A floor robot is started by a thumb on its top face, and this part passes the press to a small switch inside. Heights count from the top of the switch's 3.5 mm plunger, on the same axis. The plunger moves 0.3 mm down. A collar in the top shell has a 20.5 mm hole and an underside at 5.9 mm; it is 23.4 mm across. Above it a panel with a 20.6 mm hole ends at 13.4 mm, and the part should lie flush there. The shell is lowered over the part during assembly, and must then keep it from falling out when the robot is turned over. Allow for a hard thumb press of 30 N, damp fingers and 60,000 pieces a year.

The press has to reach a 3.5 mm plunger from a 20 mm face, so I mould a hollow cap with a central stem in PC, which is tough in thin walls. The stem is 3.2 mm across at its tip; 30 N on 8 mm² is 3.7 MPa. It is 13.4 mm from tip to rim, which brings the top flush with the panel.

The cap is 20 mm across, 0.25 mm clear of the collar all round. A 23.2 mm flange at its foot is wider than the hole and traps it. The flange lies 0.5 mm under the collar at rest, so the collar never preloads the switch. The skirt is about 1.5 mm thick and drafted on both faces. The top is dished by 0.4 mm so that a thumb finds the middle.

CAD program (FreeCAD, mm):

```python
"""Button. Its origin is on the flange's upper face, 5.4 mm above the top of the switch's plunger."""

import FreeCAD as App
import Part
from FreeCAD import Vector

HEIGHT = 76
BUTTON_D = 20
BUTTON_Z = 68
BOARD_T = 1.6
MAIN_Z = 56
TACT_HEIGHT = 5


def section(points):
    """A profile of radius and height, to revolve about z."""
    return Part.Face(Part.makePolygon([Vector(x, 0, z) for x, z in [*points, points[0]]]))


r, top, foot = BUTTON_D / 2, HEIGHT - BUTTON_Z, MAIN_Z + BOARD_T + TACT_HEIGHT - BUTTON_Z
button = section([(0, foot), (1.6, foot), (1.8, top - 2), (r - 1.7, top - 2), (r - 1.5, -1.2), (r + 1.6, -1.2), (r + 1.6, 0), (r, 0),
                  (r - 0.1, top - 0.5), (r - 0.6, top), (r - 2, top), (0, top - 0.4)]).revolve(Vector(0, 0, 0), Vector(0, 0, 1), 360)

result = button
Part.show(result)
```
